The first link of a desktop robot arm, shoulder to elbow, 140 mm between parallel axes; 300 a year. Sideways positions y count from the forearm's mid-plane.

**Shoulder:** a belt pulley is screwed on at y = 10.5 with four M3 thread-forming screws on a 10.5 mm radius. Its 12.6 mm pilot enters your bore. An F686 bearing (6 x 13 x 5, flange 15 x 1) ends flush at y = −2.5, against a shim; a crank turns beyond.

**Elbow:** an M6 bolt carries the forearm, 10 mm wide over its bearings. A rocker's inner ring bears at y = 11.5, and the bolt's nut at y = −9.

**Homing:** 15 degrees back, a switch lever (y = 2.8 to 6.4) presses your rear edge 21 to 28 mm from the shoulder. At 17.5 degrees a fixed fin (y = 7.5 to 10), 21.5 mm behind the shoulder and 15 to 19 mm above it, must stop the arm.

Torque peaks at 1.3 N m.

The load bends the arm in its plane of swing, so the material goes into two 3 mm webs standing in that plane, joined by 4 mm ribs between five through pockets. The arm tapers from 24 mm deep at the shoulder to 15 mm at the elbow. Even with the full 1.3 N m at the last pocket, where the webs are 16.8 mm deep, the stress is 1300/282 = 4.6 MPa.

It is PLA, printed on its front face. Strands run lengthwise, and pockets and fork stand open upward. The shoulder bore lies level, so it prints on support and is reamed.

The fork is 11.2 mm wide. Bosses 0.5 mm high touch only the inner rings, with 0.1 mm of play a side.

The switch lever would fall into the lowest pocket, so a 2 mm pad closes its back there. A lug on the rear edge meets the fin at 17.5 degrees.

The model, in FreeCAD:

```python
"""Upper arm.

The origin is on the shoulder axis, in the forearm's mid-plane. x runs to the elbow and y to the arm's front;
z runs against the brief's sideways y, so that the pulley's face at y = 10.5 is z = -10.5 here.
The last step turns the arm 1.8 degrees about z.
"""

from math import atan2, cos, degrees, radians, sin

import FreeCAD as App
import Part
from FreeCAD import Vector

link = 140  # upper arm, forearm and all three rods, pivot to pivot
lean_range = (-15, 90)
overrun = 2.5  # so far past home the upper arm and the crank meet their stops on the switch bracket, before the levers lie flat
seat_d, flange_seat_d, lead_in = 12.97, 15.5, 0.4  # reamed seat of the 13 mm bearings; the press only takes out play, their flanges hold each link
m6_clear = 6.3
m3_pilot, m3_pilot_l = 2.5, 8  # for screws that form their own thread
axle_boss = (8.6, 0.5)
boss_lead_in = 0.3
cheek_play, fork_play = 0.2, 0.1  # on each side, between such a boss and the bearing that slides in past it
shim_t = 1
bearing_w = 5
flange_t = 1
pulley_t = 7
pulley_screw_r = 10.5
cheek_in = 19.2
cheek_half = 21.5
pulley_y = cheek_in - axle_boss[1] - cheek_play - flange_t  # outer faces of the arm pulleys
hub_y = pulley_y - pulley_t
crank_hub_t = 6
arm_y = -hub_y + crank_hub_t + flange_t + shim_t
fork_y, prong_near, prong_far = bearing_w + fork_play + axle_boss[1], -9, 11
arm_half, arm_corner, arm_wall, flare, fork_root = (12, 7.5), 4, 3, (96, 114), 115.5
arm_draft = degrees(atan2(arm_half[0] - arm_half[1], link))
arm_pockets, arm_pocket_l, arm_pocket_pitch, arm_pocket_x = 5, 15, 19, 21
pad_l, pad_t = 7, 2  # closes the back of the lowest pocket where it presses the shoulder's home switch
back_stop_z, back_stop_t = (15, 19), 2.8  # where the upper arm's lug meets the bracket's fin
Z = Vector(0, 0, 1)
NZ = Vector(0, 0, -1)


def polar(r, angle):
    return r * cos(radians(angle)), r * sin(radians(angle))


def swung(x, y, angle):
    """A point turned about the origin."""
    (a, b), (c, d) = polar(x, angle), polar(y, angle + 90)
    return a + c, b + d


def both_sides(half):
    """Corners that are symmetric about x, from their half on +y."""
    return [*half, *((x, -y) for x, y in reversed(half))]


def outline(points):
    """A face of one polygon."""
    return Part.Face(Part.makePolygon([*points, points[0]]))


def upright(corners, z0, height):
    """A prism along z, from its (x, y) corners."""
    return outline([Vector(x, y, z0) for x, y in corners]).extrude(Vector(0, 0, height))


def across(corners):
    """A prism along y through the whole arm, from its (x, z) corners."""
    reach = 2 * arm_half[0]
    return outline([Vector(x, -reach, z) for x, z in corners]).extrude(Vector(0, 2 * reach, 0))


def taper(half, x):
    """Half-width of a link at x."""
    return half[0] + (half[1] - half[0]) * x / link


def bore(d, x, z0, z1, low=lead_in, high=lead_in):
    """The room of a bore along z, with a lead-in at each end."""
    return Part.makeCylinder(d / 2, z1 - z0, Vector(x, 0, z0)).multiFuse([
        Part.makeCone(d / 2 + low, d / 2, low, Vector(x, 0, z0)),
        Part.makeCone(d / 2, d / 2 + high, high, Vector(x, 0, z1 - high)),
    ])


def boss(d, height, base, facing):
    """A boss that touches a bearing's inner ring only; its cone leads the bearing in."""
    return Part.makeCone(d / 2 + height, d / 2, height, base, facing)


pulley_screws = [polar(pulley_screw_r, 45 + 90 * k) for k in range(4)]

heel, end = -arm_half[0], link + arm_half[1]
profile = both_sides([(end, arm_half[1] - arm_corner), *((x, taper(arm_half, x)) for x in (end - arm_corner, heel + arm_corner)), (heel, arm_half[0] - arm_corner)])
fork = [(end, -fork_y - lead_in), (end - lead_in, -fork_y), (fork_root, -fork_y), (fork_root, fork_y), (end - lead_in, fork_y), (end, fork_y + lead_in)]
plan = [(heel, -hub_y), (flare[0], -hub_y), (flare[0] + 1, -prong_far), (end, -prong_far), *fork,
        (end, -prong_near), (flare[1], -prong_near), (flare[0], -arm_y), (heel, -arm_y)]
pad = [(arm_pocket_x + x, y - taper(arm_half, arm_pocket_x + x)) for x, y in ((0, 0), (pad_l, 0), (pad_l, pad_t), (0, pad_t))]
low, high = (swung(cheek_half, z, overrun - 90 - lean_range[0]) for z in back_stop_z)
back_stop = [(low[0] - arm_corner, pad_t - arm_half[0]), low, high, (high[0], pad_t - arm_half[0])]

arm = upright(profile, -prong_far, 2 * prong_far).common(across(plan))
for k in range(arm_pockets):
    x0 = arm_pocket_x + k * arm_pocket_pitch
    x1, near_wall = x0 + arm_pocket_l, -arm_y - arm_wall
    widened = max(x1 - flare[0], 0) * (arm_y - prong_near) / (flare[1] - flare[0])
    pocket = [(x0, arm_wall - hub_y), (x1, arm_wall - hub_y), (x1, near_wall + widened), (x0, near_wall)]
    arm = arm.cut(across(pocket))
arm = arm.fuse(upright(pad, -hub_y, hub_y - arm_y)).removeSplitter()
arm = arm.fuse(upright(back_stop, -hub_y, back_stop_t)).removeSplitter()
arm = arm.cut(bore(seat_d, 0, -hub_y, -arm_y - flange_t))
arm = arm.cut(Part.makeCylinder(flange_seat_d / 2, flange_t, Vector(0, 0, -arm_y - flange_t)))
for x, y in pulley_screws:
    arm = arm.cut(Part.makeCylinder(m3_pilot / 2, m3_pilot_l, Vector(x, y, -hub_y)))
for z, facing in ((fork_y, NZ), (-fork_y, Z), (-prong_far, NZ)):
    arm = arm.fuse(boss(*axle_boss, Vector(link, 0, z), facing))
arm = arm.removeSplitter()
arm = arm.cut(bore(m6_clear, link, -prong_far - axle_boss[1], axle_boss[1] - fork_y, boss_lead_in, boss_lead_in))
arm = arm.cut(bore(m6_clear, link, fork_y - axle_boss[1], -prong_near, low=boss_lead_in))
arm = arm.removeSplitter()

# its front face is square to y
result = arm.rotated(Vector(0, 0, 0), Z, arm_draft)
Part.show(result)
```
